Inside a 24 V to 1,000 V supply, one piece must screen the control board from the high voltage, cool two transistors and carry the lid switch. Measured from the bottom centre of its front face (mm), floor threads M3 lie at x ±41, 10 forward; it supports the board at x ±53, 10 forward and 10 up, and takes M3 screws for the transistors at x ±18, 29.6 up, and for the switch at (-8.9, 72.2) and (-31.1, 82.5). The transistors' leads are soldered from below, two harnesses cross in 25 mm grommet holes at x 0 and 36, 55 up, and the switch's wires are tied near x -50, 36 up. The side walls are 132 apart, the lid is 92 up, heat is 5 W at most, and 300 are made yearly.

Screening and cooling both suit a metal wall, so I use 2 mm 5052-H32, laser cut and bent once. The wall is 126 mm wide and ends 90 mm up, which leaves 3 mm at each side and 2 mm under the lid.

Two feet, each 32 mm wide and 16 mm deep, turn forward under the board. The 56 mm gap between them leaves the transistors' leads open to a soldering iron from below. Heat travels about 46 mm to the floor screws through 2 x 32 x 2 = 128 mm² of metal: 2.6 K/W, or 13 K if all 5 W came this way, joints excluded.

Thin sheet holds few threads, so 4.2 mm holes take pressed-in nuts in the wall and standoffs in the feet. They are drilled after bending. Two 3.4 mm holes, 8 mm apart about x -50, take the cable tie. The inside bend radius equals the sheet thickness.

The part in CadQuery (millimetres):

```python
"""Shield. Carries the control board and the lid switch, screens them from the high voltage, and cools the transistors."""

import cadquery as cq

HEIGHT = 101
BOSS_TOP = 9
M3_CLEAR = 3.4
BOARD_T = 1.6
BOARD_INSET = 5
CONTROL_W = 116
CONTROL_Y = -54
STANDOFF_Y = 56
STANDOFF_H = 10
SHIELD_Y, SHIELD_W, SHIELD_H, SHIELD_T, SHIELD_R = -16, 126, 90, 2, 2
FOOT_W, FOOT_GAP, FOOT_D, FOOT_RISE, FOOT_HOLE_X, FOOT_HOLE_Y = 120, 56, 16, 5, 41, -10
FET_X = 18
FET_HOLE_Z = 18
CLINCH_HOLE = 4.2
GROMMET_HOLE = 25
GROMMET_Z = 55
SENSE_X = 36
TIE_X, TIE_Z, TIE_PITCH = -50, 36, 8
SWITCH_X = -20
SWITCH_CASE = (27.8, 15.9, 10.3)
SWITCH_PITCH = (22.2, 10.3)
LEVER, LEVER_AT, LEVER_TILT, ROLLER_D, ROLLER_RISE = (25, 0.5, 4.4), (-11.5, 8.2), 1.1, 4.8, 3.6


def corners(dx, dy, y=0):
    return [(i * dx / 2, y + j * dy / 2) for i, j in ((-1, -1), (1, -1), (1, 1), (-1, 1))]


CONTROL_HOLES = corners(CONTROL_W - 2 * BOARD_INSET, STANDOFF_Y)
FOOT_STANDOFFS = [(x, CONTROL_Y + y - SHIELD_Y) for x, y in CONTROL_HOLES[2:]]
FOOT_HOLES = [(-FOOT_HOLE_X, FOOT_HOLE_Y), (FOOT_HOLE_X, FOOT_HOLE_Y)]
FETS = [(x, STANDOFF_H + BOARD_T + FET_HOLE_Z) for x in (-FET_X, FET_X)]
GROMMETS = [(0, GROMMET_Z), (SENSE_X, GROMMET_Z)]
HINGE = cq.Location((*LEVER_AT, SWITCH_CASE[2] / 2), (0, 0, 1), LEVER_TILT)
ROLLER = HINGE * cq.Location((LEVER[0], ROLLER_RISE, 0))
SWITCH_Z = HEIGHT - BOSS_TOP - ROLLER.toTuple()[0][1] - ROLLER_D / 2
SWITCH_HOLES = corners(*SWITCH_PITCH)[1::2]
CLINCH_NUTS = FETS + [(SWITCH_X + x, SWITCH_Z + y) for x, y in SWITCH_HOLES]
TIES = [(TIE_X - TIE_PITCH / 2, TIE_Z), (TIE_X + TIE_PITCH / 2, TIE_Z)]


def shield_wall():
    return (
        cq.Workplane("XZ")
        .moveTo(0, (SHIELD_H + FOOT_RISE) / 2)
        .rect(SHIELD_W, SHIELD_H - FOOT_RISE)
        .extrude(-SHIELD_T)
        .edges("|Y").fillet(SHIELD_R)
        .pushPoints(GROMMETS).circle(GROMMET_HOLE / 2).cutThruAll()
        .pushPoints(TIES).circle(M3_CLEAR / 2).cutThruAll()
        .pushPoints(CLINCH_NUTS).circle(CLINCH_HOLE / 2).cutThruAll()
    )


def shield_feet():
    """The transistors are soldered from below, through the gap between the feet."""
    return (
        cq.Workplane("XY")
        .rarray((FOOT_W + FOOT_GAP) / 2, 1, 2, 1)
        .rect((FOOT_W - FOOT_GAP) / 2, 2 * FOOT_D)
        .extrude(FOOT_RISE)
        .edges("|Z").fillet(SHIELD_R)
        .pushPoints(FOOT_HOLES).circle(M3_CLEAR / 2).cutThruAll()
        .pushPoints(FOOT_STANDOFFS).circle(CLINCH_HOLE / 2).cutThruAll()
    )


section = (
    cq.Workplane("YZ")
    .moveTo(-FOOT_D, 0)
    .lineTo(-SHIELD_R, 0)
    .tangentArcPoint((SHIELD_T, SHIELD_R + SHIELD_T), relative=False)
    .lineTo(SHIELD_T, FOOT_RISE)
    .lineTo(0, FOOT_RISE)
    .lineTo(0, SHIELD_T + SHIELD_R)
    .tangentArcPoint((-SHIELD_R, SHIELD_T), relative=False)
    .lineTo(-FOOT_D, SHIELD_T)
    .close()
)
shield = section.extrude(FOOT_W / 2, both=True).intersect(shield_feet()).union(shield_wall())

result = shield
```
